This part carries a robot's forearm on the elbow gear and passes on 200 N m at peak. All depths run from the outer seam, 136 mm across. The forearm's spigot (120.9 mm, 14 long) has twelve M4 threads 8.75 deep, at 15° and every 30° on, and a 4 mm dowel at 0° on radius 56.75, 5 proud. A 1.5 mm O-ring seals its corner, and a rubber band lies on 130 mm diameter from 3 to 14.5. The gear's face is at 23, with a 68 mm pilot bore and sixteen M4 threads on a 77 mm circle. A 37 × 7 rotor bearing ends at 26 with a 1.5 mm wave spring before it. A 17 mm tube passes the centre, held by three M2.5 screws on radius 11.8. The housing's bore is 131 mm. We build 300 a year.

Between the forearm's spigot and the gear's face there is room for a cup 14.5 mm deep and a web 8.5 mm thick. Sixteen M4 screws clamp the web to the gear. At about 5 kN each they hold 16 × 5,000 × 0.15 × 0.0385 = 460 N m by friction, over twice the peak.

The cup's wall is 4.5 mm thick. Its countersunk holes lie at 8.9 mm, 0.15 deeper than the spigot's threads, so the screws pull the seam shut. A 2.1 mm chamfer at the mouth is the O-ring's groove.

A 3 mm pilot enters the gear, and the bearing's pocket is bored into it from behind in the same set-up, which keeps the two concentric. The pocket leaves a 3 mm floor for the wave spring and the M2.5 threads. At 130 mm outside, the flange turns in the housing with 0.5 mm a side. It is turned from 6061-T6 and then drilled.

The model, in build123d:

```python
"""Elbow output flange."""

import math
from collections import namedtuple
from dataclasses import dataclass
from functools import cache
from build123d import *

LEAD_IN = 0.5  # chamfer on spigots, seats and shaft ends
EDGE = 0.3  # broken edge
SLIP = 0.02  # on diameter, between the pilot and the gear's bore
CLEARANCE = {2: 2.4, 2.5: 2.9, 3: 3.4, 4: 4.5, 5: 5.5, 6: 6.6, 8: 9, 10: 11, 16: 17.5}
SUNK_HEAD = 2.24  # ISO 10642, times the thread
SUNK_DEPTH = 0.25  # countersunk heads below the cup's round face
DRAW = 0.15  # a cup's countersinks lie so far behind the spigot's threads, and the heads draw the seam shut


@dataclass(frozen=True)
class Coupling:
    """A spigot in a cup, clocked by a dowel, sealed by an O-ring and held by radial screws under a rubber band."""

    name: str
    r: float  # outside of the seam
    cup_r: float  # under the band
    spigot_r: float
    bore_r: float
    rim: float  # width of the ring at the seam
    depth: float  # length of the spigot
    screw: int
    screw_length: int
    screws: int
    dowel: int
    stretch: float  # of the band, a side: about 2 %
    plugged: bool = True  # the harness parts here

    @property
    def floor(self):
        return self.depth + 0.5

    @property
    def screw_z(self):
        return (self.rim + self.floor) / 2

    @property
    def dowel_r(self):
        return (self.spigot_r + self.bore_r) / 2

    @property
    def plug_r(self):
        return self.bore_r - CLIP_BACK - SEAM_PLUG[1] / 2


MEDIUM = Coupling("Medium", r=68, cup_r=65, spigot_r=60.5, bore_r=53, rim=3, depth=14, screw=4, screw_length=10, screws=12, dowel=4, stretch=1.3)
NARROW = Coupling("Narrow", r=63, cup_r=60, spigot_r=55.5, bore_r=48, rim=3, depth=14, screw=4, screw_length=10, screws=12, dowel=4, stretch=1.2)
DOWEL_PLAY = 0.1
SEAM_CHAMFER = 2.1
SEAM_PLUG = (24, 14, 6)  # length, width and thickness of the in-line connector, mated; it lies flat in a clip inside the spigot
CLIP_BACK = 3
Gear = namedtuple("Gear", "size ratio d length ring pcd screw screw_length spline_d spline_pcd pilot_d pitch_d teeth_width hollow grams")  # hollow: the wave generator is one piece with a hollow shaft
Motor = namedtuple("Motor", "d stack length gap_d bore rim slots poles torque grams")
WEB = 8.5  # output flange
PILOT = 3  # output flange in the circular spline
SPLINE_SCREWS = 16
SEAL_PLATE = 2


@dataclass(frozen=True)
class Joint:
    """One size of joint. z runs from the turning seam toward the cap, and the neck points along x."""

    name: str
    output: Coupling
    neck_end: Coupling
    centre: float  # seam to the neck's axis
    neck: float  # joint's axis to the neck's seam
    barrel: tuple  # outside, as (radius, z)
    blend: float  # between barrel and neck
    wall: float
    cap_z: float  # the cap's seat, on the axis
    cap_slant: float
    cap_shift: float  # middle of the cap's seat, along x
    lid_r: float  # a flat lid; 0 for the wrist's deep cap
    cap_screw_r: float
    gear: Gear
    motor: Motor
    can_r: float  # motor housing
    can_flange: float
    can_back: float  # under the deck
    seat_ring: float  # the ring in the casting that carries the cartridge, with over three diameters of thread for the gear's screws
    lead_r: float  # motor lead
    board_r: float  # power board
    run_r: float  # where the harness runs between boards and neck
    clutch: tuple  # turns and force of the wave spring under the brake star, and the torque at which the star is set to slip
    ring_blend: float = 0  # radius of the two webs that lead the neck's load into the seat ring

    @property
    def boards(self):
        return "Arm" if self.lid_r else "Wrist"

    @property
    def face(self):  # output face of the gear
        return self.output.floor + WEB

    @property
    def brim(self):  # back of the gear
        return self.face + self.gear.length

    @property
    def seat(self):  # where the cartridge seats in the casting
        return self.brim + self.can_flange

    @property
    def stack(self):  # front of the laminations
        return self.brim + SEAL_PLATE + 1 + (self.motor.length - self.motor.stack) / 2

    @property
    def deck(self):  # floor of the recess in the motor housing's back, on which brake, encoders and boards stand
        return self.brim + SEAL_PLATE + 2.5 + self.motor.length + self.can_back

    @property
    def hub_web(self):
        return min(12, self.motor.stack - 1)

    @property
    def cam_end(self):  # back of the wave generator
        return self.face + PILOT + 1 + self.gear.teeth_width


ELBOW = Joint(
    "Elbow", MEDIUM, NARROW, centre=85, neck=80,
    barrel=((68, 0), (68.8, 25), (70.2, 55), (70.8, 85), (70.2, 108), (68, 133), (63, 157), (56, 178)), blend=10, wall=4,
    cap_z=159, cap_slant=8, cap_shift=-2.5, lid_r=62, cap_screw_r=52,
    gear=Gear(25, 120, d=110, length=37, ring=26, pcd=102, screw=4, screw_length=45, spline_d=85, spline_pcd=77, pilot_d=68, pitch_d=63, teeth_width=11, hollow=False, grams=(580, 520, 120, 140)),
    motor=Motor(85, stack=23, length=34, gap_d=63, bore=51, rim=2.2, slots=18, poles=20, torque=2.4, grams=(290, 205, 190)),
    can_r=47, can_flange=4, can_back=4.5, seat_ring=15, lead_r=37, board_r=43, run_r=55, clutch=(2, 240, 2.5), ring_blend=12)
Bearing = namedtuple("Bearing", "bore d width split")
BEARING, TAIL_BEARING = Bearing(25, 37, 7, 28.8), Bearing(17, 26, 5, 19.9)  # 6805 on the rotor shaft, 6803 on the output tube
BEARING_HOUSING = BEARING.d + 0.02
WAVE_SPRING = 1.5  # behind the front bearing, whose outer ring floats
TUBE_D = TAIL_BEARING.bore
TUBE_SCREW_R = 11.8
UP = (Align.CENTER, Align.CENTER, Align.MIN)
Bend = namedtuple("Bend", "r z radius")  # a corner that is reached by an arc, clockwise if the radius is positive


def polar(r, angle):
    return r * math.cos(math.radians(angle)), r * math.sin(math.radians(angle))


def bolt_circle(r, count, start=None):
    """Places on a circle; the first lies half a step from x."""
    start = 180 / count if start is None else start
    return [polar(r, start + k * 360 / count) for k in range(count)]


def chamfered(profile):
    """The corners of a half section, with each (r, z, chamfer) replaced by the two ends of its chamfer."""
    points = []
    for before, corner, after in zip(profile[-1:] + profile[:-1], profile, profile[1:] + profile[:1]):
        if len(corner) == 2 or isinstance(corner, Bend):
            points.append(corner)
            continue
        for other in (before, after):
            share = corner[2] / math.dist(corner[:2], other[:2])
            points.append(tuple(c + (o - c) * share for c, o in zip(corner[:2], other[:2])))
    return points


def half_section(profile):
    """Sketch for a revolve about z."""
    points = chamfered(profile)
    with BuildSketch(Plane.XZ) as sketch:
        with BuildLine():
            for start, end in zip(points, points[1:] + points[:1]):
                if isinstance(end, Bend):
                    RadiusArc(start[:2], end[:2], end.radius)
                else:
                    Line(start[:2], end)
        make_face()
    return sketch.sketch


def radial_places(c, r, shift=0):
    """A coupling's screw places, with z pointing outward."""
    return [Rot(0, 0, (k + 0.5) * 360 / c.screws) * Pos(r, 0, c.screw_z + shift) * Rot(0, 90, 0) for k in range(c.screws)]


def countersink_d(c):
    return SUNK_HEAD * c.screw + 2 * SUNK_DEPTH


@cache
def cup_screw_holes(c):
    """The countersunk holes in the female half of a coupling."""
    hole, mouth = CLEARANCE[c.screw] / 2, countersink_d(c) / 2
    with BuildPart() as one:
        revolve(half_section([(0, 0.2), (mouth + 0.2, 0.2), (hole, hole - mouth), (hole, c.spigot_r - c.cup_r - 1), (0, c.spigot_r - c.cup_r - 1)]), Axis.Z)
    return Compound([place * one.part for place in radial_places(c, c.cup_r, DRAW)])


def output_flange_profile(j):
    c, pilot_r, floor = j.output, j.gear.pilot_d / 2 - SLIP / 2, j.face + PILOT - BEARING.width - WAVE_SPRING
    return [(c.spigot_r, 0, SEAM_CHAMFER), (c.r, 0, EDGE), (c.r, c.rim), (c.cup_r, c.rim), (c.cup_r, j.face, LEAD_IN), (pilot_r, j.face),
            (pilot_r, j.face + PILOT, LEAD_IN), (BEARING_HOUSING / 2, j.face + PILOT, LEAD_IN), (BEARING_HOUSING / 2, floor),
            (TUBE_D / 2, floor), (TUBE_D / 2, c.floor, EDGE), (c.spigot_r, c.floor)]


def tube_screws():
    return bolt_circle(TUBE_SCREW_R, 3)


def output_flange(j):
    c = j.output
    with BuildPart() as flange:
        revolve(half_section(output_flange_profile(j)), Axis.Z)
        add(cup_screw_holes(c), mode=Mode.SUBTRACT)
        with Locations((0, 0, c.floor)):
            with Locations(*bolt_circle(j.gear.spline_pcd / 2, SPLINE_SCREWS)):
                Cylinder(CLEARANCE[j.gear.screw] / 2, WEB, align=UP, mode=Mode.SUBTRACT)
            with Locations((c.dowel_r, 0)):
                Cylinder((c.dowel + DOWEL_PLAY) / 2, WEB, align=UP, mode=Mode.SUBTRACT)
            with Locations(*tube_screws()):
                Cylinder(2.5 / 2, WEB, align=UP, mode=Mode.SUBTRACT)
    return flange.part


@cache
def make_elbow_output_flange():
    return output_flange(ELBOW)


result = make_elbow_output_flange()
```
